Between a small diesel engine and the bell housing of its hydraulic pump there is a gap to fill. Datum: the crank's axis at the engine's flange face.

The engine offers a round face 170 across, a register 92 across and 4 deep, and four M10 threads on a 116 mm circle at 45°. The bell housing is 138 across and 118 long, with holes to match. Its 91.95 mm spigot is 28 long and must centre itself in the engine's register. The pump's flange has to lie 143 ahead of the datum.

Bell housing and pump overhang with about 5.5 kg, and the pump's torque is 17 N m. The silencer's underside is 170 above the axis, and the deck 150 below it. Expect vibration, oil and rain. Ten a year.

143 less 118 leaves 25 mm, so this is a 25 mm plate of S355. It is laser-cut, with its screw holes drilled.

It must not compete with the register for the centring. Its middle hole is 93, which lets the 91.95 mm spigot pass with about 0.5 mm all round and reach 3 mm into the engine. Four 11 mm holes match the M10 threads, so one set of long screws can clamp bell housing, plate and engine together. Between the middle hole and each screw hole 6 mm of steel remain.

The load is small: 17 N m at a radius of 58 mm are about 290 N, shared by four clamped joints. The outline is a plain rectangle, 220 x 258 with 12 mm corners. It reaches 158 above the axis and 100 below, clear of silencer and deck.

The model, in CadQuery:

```python
"""Pump adapter."""

import cadquery as cq

CLEARANCE = {3: 3.4, 4: 4.5, 5: 5.5, 6: 6.6, 8: 9, 10: 11, 12: 13.5, 16: 17.5}
ADAPTER_T = 25
BELL_PCD = 116
BELL_SPIGOT = 92

result = (
    cq.Workplane("XY")
    .center(0, (158 - 100) / 2)
    .rect(220, 258)
    .extrude(ADAPTER_T)
    .edges("|Z")
    .fillet(12)
    .cut(cq.Workplane("XY").circle((BELL_SPIGOT + 1) / 2).extrude(ADAPTER_T))
    .cut(
        cq.Workplane("XY")
        .polarArray(BELL_PCD / 2, 45, 360, 4)
        .circle(CLEARANCE[10] / 2)
        .extrude(ADAPTER_T)
    )
)
```
